A pump on a flood robot is pushed out by a 90 mm square tube that slides 800 mm, and this part is the fixed housing that guides it. Measured from the housing's mouth, four guide pads about 10 mm thick sit round the slide, centred 35 mm in, each held from outside by two M6 screws 36 mm apart across the slide; the slide's own tail reaches 1,340 mm in when retracted, with pads centred 35 mm before its end. Each pad, at mouth and tail, has a groove 16 mm wide and 2 mm deep in the face toward the housing, along the middle of the wall. Feet 250 mm long carry the housing at 435 and 1,200 mm; at full reach the slide presses down with 9.2 kN at the mouth and up with 6.4 kN at its tail, outdoors and in spray, and 120 housings are needed a year.

Standard square hollow section is already the shape needed, so the part is sawn from 120 x 120 x 5 S355 and drilled. Its 110 mm bore leaves 10 mm on each side of the slide, for the pads and their play. The section's inner weld bead runs in the pads' grooves, so it must lie in the middle of a wall and stand less than 2 mm high. Boring such a long housing would cost far more than fitting pads to the raw tube.

The length is 1,360 mm, which leaves 20 mm behind the retracted tail. At full reach 540 mm of the slide is still inside.

The worst bending of the tube as a beam is at the front edge of the first foot, 310 mm from the mouth: 9.2 kN x 0.275 m = 2.5 kN m, or about 30 MPa. The wall under the lower mouth pad is stressed far more. Between the side walls' middles it spans 115 mm, and 9.2 kN spread over the pad's 64 mm of width would bend it with 4.6 kN x (57.5 - 16) mm = 191 N m if its edges were free to turn. The corners take about 74 of that, which leaves 117 N m on some 105 mm of the tube's length, or about 270 MPa against the steel's 355. That is a cautious sum, as the slide's stiff corners load the pad's edges first. The section is chosen for its bore, and it is strong enough. For a 4 mm wall the same sum gives about 420 MPa, so that one could not be relied on.

Eight 6.6 mm holes, two in each wall, lie 35 mm from the mouth. The pads' screws go in from outside, so pads can be changed and shimmed without cutting a weld.

The model, in CadQuery:

```python
"""Arm tube."""

import cadquery as cq

LEFT, RIGHT = -1, 1
SIDES = (LEFT, RIGHT)
CLEAR = {3: 3.4, 4: 4.5, 6: 6.6, 8: 9, 10: 11, 12: 13.5, 16: 17.5}  # clearance holes, ISO 273 medium
ARM_SIZE = 120
ARM_WALL = 5
ARM_X = (-920, 440)
ARM_PAD_SIZE = (70, 64)
ARM_PAD_SCREW_Y = 18
ARM_PAD_INSET, ARM_PAD_SCREWS = ARM_PAD_SIZE[0] / 2, [(0, s * ARM_PAD_SCREW_Y) for s in SIDES]


def box_section(w, h, wall, length):
    """Cold-formed hollow section, EN 10219."""
    outer = cq.Workplane("YZ").rect(w, h).extrude(length).edges("|X").fillet(2 * wall)
    inner = cq.Workplane("YZ").rect(w - 2 * wall, h - 2 * wall).extrude(length).edges("|X").fillet(wall)
    return outer.cut(inner)


def span(pair):
    return pair[1] - pair[0]


def pad_holes(d, centre, plane, points):
    """The same holes in both walls parallel to a plane."""
    return cq.Workplane(plane, origin=centre).pushPoints(points).circle(d / 2).extrude(ARM_SIZE, both=True)


tube = box_section(ARM_SIZE, ARM_SIZE, ARM_WALL, span(ARM_X))
for plane in ("XY", "XZ"):
    tube = tube.cut(pad_holes(CLEAR[6], (ARM_PAD_INSET, 0, 0), plane, ARM_PAD_SCREWS))

result = tube
```
